- Job: stiffen a sweeper's 5 mm steel deck where the steering head is bolted through it, and lead the head's moment into the frame.
- Datum: the steering axis and the deck's top face.
- Steering head: an 86 mm cylinder comes up through the deck. Four M8 cap screws on a 107 mm circle, at 45 degrees to the line of travel, go down into its flange under the deck.
- Frame: one cross tube has its face 88 mm ahead of the axis, the other 87 mm behind. Both are welded to the deck.
- Room: the steering drive's housing leaves 92 mm to the nearer side. Its end walls stand 80 mm ahead of the axis and 80 mm behind it; each has an opening at the deck, 172 mm wide and 12 mm high. A gear turns 25 mm above the deck, over the screw heads, which are 8 mm high.
- Load: a kerb gives 0.76 kN m, tipping the head fore and aft.
- Outdoors, wet. 200 a year.

The moment has to reach two tubes 175 mm apart, so the plate fills the whole gap between them and is welded to both. It is 160 x 175 mm, laser-cut from S235 and coated with the frame.

The tubes react with 0.76 kN m / 0.175 m = 4.3 kN each. At the screws, 50 mm from a tube, that bends the plate with 216 N m. There the holes leave about 97 mm of width, so 10 mm of thickness gives 216,000 / 1,617 = 134 MPa. The same strip of 5 mm deck alone would see about 530 MPa.

Ten millimetres plus the screw heads make 18, which leaves 7 mm under the gear. Where the plate runs out through the housing's end walls, it has 2 mm above it and 6 mm at each side.

The centre hole is 87 mm and the screw holes are 10 mm. This play lets the plate be welded a little off, while the deck's own holes place the head.

The model, in build123d:

```python
"""Deck doubler. Carries the steering head's moment from a kerb into the nose tube and the front cross tube.

The steering axis is at x = 0, y = -452; y runs to the rear, and z up from the deck's top face.
"""

import math
from build123d import *

HEAVY_T = 10
TUBE = 40
NOSE_TUBE_Y = -560
HOOP_Y = (-345, 110, 640)
CLEAR = {3: 3.4, 4: 4.5, 5: 5.5, 6: 6.6, 8: 9, 10: 11}  # ISO 273 medium
STEER_Y = -452
HEAD_D = 86
HEAD_PCD = 107
DOUBLER_W = 160
FAR = 1500


def sin(a):
    return math.sin(math.radians(a))


def cos(a):
    return math.cos(math.radians(a))


def path(corners, closed=True):
    """Lines and tangent arcs through corners."""
    spots, ends, edges = [Vector(*c[:2]) for c in corners], [], []
    for k, (corner, p) in enumerate(zip(corners, spots)):
        if len(corner) < 3 or not corner[2]:
            ends.append((p, None, p))
            continue
        a, b = (spots[k - 1] - p).normalized(), (spots[(k + 1) % len(spots)] - p).normalized()
        half, r = a.get_angle(b) / 2, corner[2]
        ends.append((p + a * r * cos(half) / sin(half), p + (a + b).normalized() * (r / sin(half) - r), p + b * r * cos(half) / sin(half)))
    for k, (a, middle, b) in enumerate(ends):
        if middle is not None:
            edges.append(Edge.make_three_point_arc(a, middle, b))
        following = ends[(k + 1) % len(ends)][0]
        if (closed or k + 1 < len(ends)) and (following - b).length > 1e-6:
            edges.append(Edge.make_line(b, following))
    return edges


def outline(corners, plane=Plane.XY):
    return plane * Face(Wire(path(corners)))


def oblong(w, h, r=0, u=0, v=0):
    return [(u + a * w / 2, v + b * h / 2, r) for a, b in ((-1, -1), (1, -1), (1, 1), (-1, 1))]


def ring(d, count, start=0, u=0, v=0):
    return [(u + d / 2 * cos(start + 360 * k / count), v + d / 2 * sin(start + 360 * k / count)) for k in range(count)]


def drill(plane, spots, d, depth=FAR):
    """Holes square to the plane, depth to each side of it."""
    extrude([plane * Pos(*spot) * Face(Wire.make_circle(d / 2)) for spot in spots], depth, both=True, mode=Mode.SUBTRACT)


def slab(corners, plane, t, mode=Mode.ADD):
    extrude(outline(corners, plane), t, dir=plane.z_dir, mode=mode)


NOSE_RAIL_L = HOOP_Y[0] - NOSE_TUBE_Y - TUBE

with BuildPart() as plate:
    slab(oblong(DOUBLER_W, NOSE_RAIL_L, 4, 0, (NOSE_TUBE_Y + HOOP_Y[0]) / 2), Plane.XY, HEAVY_T)
    drill(Plane.XY, [(0, STEER_Y)], HEAD_D + 1)
    drill(Plane.XY, ring(HEAD_PCD, 4, 45, 0, STEER_Y), CLEAR[8] + 1)

result = plate.part
```
